Inside a small rover, each suspension shaft carries a bevel gear on its inner end, and this part holds the bearing just behind that gear. All heights count from the shaft's axis. The bearing is 15 x 28 x 7 mm, and its gear-side face lies 35 mm from the rover's middle. The floor's top is 22 mm below the axis, and a bridge that holds the pinion's pin rests 34 mm above it. Floor and bridge both have clearance holes for M4 at 16 mm fore and aft, and the floor also has two 5 mm dowels at 7 mm fore and aft, standing 5 mm proud. All these holes lie 40 mm from the rover's middle. At worst the shaft pushes 0.84 kN fore or aft while the bridge pushes 0.45 kN the other way, and the gear thrusts outward. Six are needed a year.

The gear mesh depends on where this bearing sits, so seat and foot must be true to each other. I mill the part from 6061-T6 plate as a plain block, 44 wide, 56 high and 10 thick.

The thickness is the 7 mm bearing plus a 3 mm shoulder with a 25 mm bore. The seat opens toward the gear, so the gear's outward thrust presses the bearing onto the shoulder. The seat is 0.012 mm under the bearing's size, for a light press fit.

About the foot the two loads partly cancel: 0.84 kN x 22 mm against 0.45 kN x 56 mm leaves 6.7 N m, or 210 N on screws 32 mm apart. M4 threads 11 mm deep, top and bottom, take that easily and still leave almost 3 mm of wall beside the bearing.

One dowel enters a reamed hole. The other enters a slot 0.6 mm longer, so that small errors in their spacing don't jam the foot.

CAD program (CadQuery, mm):

```python
"""Bearing support. The shaft's axis is Z, outward from the gear-side face at z = 0, and Y is up. PIVOT_Z, FLOOR_Z, FLOOR_TOP and BRIDGE_Z count from the ground."""

import cadquery as cq

PITCH = {2: 0.4, 2.5: 0.45, 3: 0.5, 4: 0.7, 6: 1}
LEAD_IN, REAM_RUN_OUT = 0.4, 0.6
SLOT_PLAY, SLOT_TRAVEL = 0.02, 0.6  # of two dowels, one enters a reamed hole and the other a slot that points at it
PIVOT_BEARING = (15, 28, 7, 19.2)  # 6902-2RS
PIVOT_SEAT = PIVOT_BEARING[1] - 0.012  # N7
PIVOT_Z = 154
FLOOR_Z = 126
FLOOR_T = 6
FLOOR_TOP = FLOOR_Z + FLOOR_T
GEAR_BACK = 32
SUPPORT_T = 10
SUPPORT_WIDTH = 44
SUPPORT_SCREW_X = 16
SUPPORT_DOWEL, SUPPORT_DOWEL_X, SUPPORT_DOWEL_DEPTH = (5, 10), 7, 5.5
SHOULDER_BORE = 25
BUSH_FLANGE_T = 2
BRIDGE_Z = PIVOT_Z + GEAR_BACK + BUSH_FLANGE_T
BOTH = (1, -1)


def bore(face, points, d, depth):
    return cq.Workplane(face).pushPoints(points).circle(d / 2).extrude(-depth)


def tapped(face, points, m, depth, run_out=3):
    """A blind thread with the tap drill's run-out, in pitches, under it."""
    return bore(face, points, m, depth).union(bore(face, points, m - PITCH[m], depth + run_out * PITCH[m]))


def reamed(face, points, d, depth):
    """A blind pin hole with the drill's run-out under it."""
    return bore(face, points, d, depth).union(bore(face, points, d - 0.2, depth + REAM_RUN_OUT))


def dowel_slot(face, at, d, depth):
    """It holds a dowel across the line to its fellow, and leaves it free along that line."""
    width = d + SLOT_PLAY
    return cq.Workplane(face).pushPoints([at]).slot2D(SLOT_TRAVEL + width, width).extrude(-depth)


low, high = FLOOR_TOP - PIVOT_Z, BRIDGE_Z - PIVOT_Z
foot = cq.Plane((0, low, SUPPORT_T / 2), (1, 0, 0), (0, -1, 0))
head = cq.Plane((0, high, SUPPORT_T / 2), (1, 0, 0), (0, 1, 0))
screws = [(s * SUPPORT_SCREW_X, 0) for s in BOTH]

support = (
    cq.Workplane("XY", origin=(0, low, 0))
    .box(SUPPORT_WIDTH, high - low, SUPPORT_T, centered=(True, False, False))
    .edges("|Z")
    .fillet(1)
    .faces("<Z")
    .workplane(origin=(0, 0, 0))
    .cboreHole(SHOULDER_BORE, PIVOT_SEAT, PIVOT_BEARING[2])
    # the seat's lead-in
    .faces("<Z")
    .edges(cq.selectors.RadiusNthSelector(-1))
    .chamfer(LEAD_IN)
)
for face in (foot, head):
    support = support.cut(tapped(face, screws, 4, 11))
support = support.cut(reamed(foot, [(-SUPPORT_DOWEL_X, 0)], SUPPORT_DOWEL[0], SUPPORT_DOWEL_DEPTH))
support = support.cut(dowel_slot(foot, (SUPPORT_DOWEL_X, 0), SUPPORT_DOWEL[0], SUPPORT_DOWEL_DEPTH))

result = support
```
